- One layer of the steel core that carries a servo motor's magnets. The core is 32 mm long, in two equal packs turned 3° apart.
- Datum: shaft axis.
- Shaft seat: 22.04 mm, pressed.
- Magnets: ten round each pack, flat-backed, 14 mm wide, 3 mm thick in the middle and 1.2 mm at the edges. They are glued on, then bound with 0.2 mm tape to 54 mm outside.
- End rings: ten 3 mm pockets on a 42 mm circle, open to the core.
- The core passes 5.88 N m at up to 3000 rpm.
- 768,000 sheets a year.

768,000 a year calls for a progressive die that also stacks the sheets. The steel is M400-50A, 0.5 mm thick, so each pack has 32 sheets.

The magnets set the outline. From the 27 mm outer radius, 3 mm of magnet and 0.2 mm of tape leave flats 23.8 mm from the axis. Each flat is 14.2 mm wide, so a magnet drops in with 0.1 mm a side. Ribs 1.2 mm wide at the foot and 1.6 mm at the top stand between the flats and place the magnets. They are 0.6 mm high, half the magnet's edge, so they carry little flux from one magnet to the next.

Five half-sheared pegs of 1.6 mm press into the pits of the next sheet and hold the pack together. They lie on the 42 mm circle, so the last sheet's pegs stand in the end ring's pockets. The 22 mm bore gives 0.04 mm of press fit.

CAD program (build123d, mm):

```python
"""Rotor sheet."""

import math
from build123d import *

core_seat_d = 22
sheet_t = 0.5
poles = 10
interlock_d = 1.6
interlock_h = 0.25
interlock_grip = 0.02
core_flat = 23.8
magnet_w = 14
balance_pcd = 42


def polar(r, angle):
    return r * math.cos(math.radians(angle)), r * math.sin(math.radians(angle))


def circle_of(pcd, count, start=0):
    return [polar(pcd / 2, start + k * 360 / count) for k in range(count)]


def rotor_outline():
    """A flat for each magnet, with a low rib between neighbours."""
    side, rib = magnet_w / 2 + 0.1, core_flat + 0.6
    corners = [(rib, -side), (core_flat, -side), (core_flat, side), (rib, side)]
    return [polar(math.hypot(x, y), k * 360 / poles + math.degrees(math.atan2(y, x))) for k in range(poles) for x, y in corners]


def interlocked(outline, places):
    """A sheet with half-sheared pegs, which the die presses into the pits of the next."""
    with BuildPart() as sheet:
        extrude(outline, sheet_t, dir=(0, 0, 1))
        with Locations(*[(x, y, sheet_t) for x, y in places]):
            Cylinder(interlock_d / 2, interlock_h, align=(Align.CENTER, Align.CENTER, Align.MIN))
        with Locations(*places):
            Cylinder((interlock_d - interlock_grip) / 2, interlock_h, align=(Align.CENTER, Align.CENTER, Align.MIN), mode=Mode.SUBTRACT)
    return sheet.part


rotor_interlocks = circle_of(balance_pcd, poles // 2)  # each pack's last pegs stand in the pockets of its balance ring

with BuildSketch() as outline:
    Polygon(*rotor_outline(), align=None)
    Circle(core_seat_d / 2, mode=Mode.SUBTRACT)

result = interlocked(outline.sketch, rotor_interlocks)
```
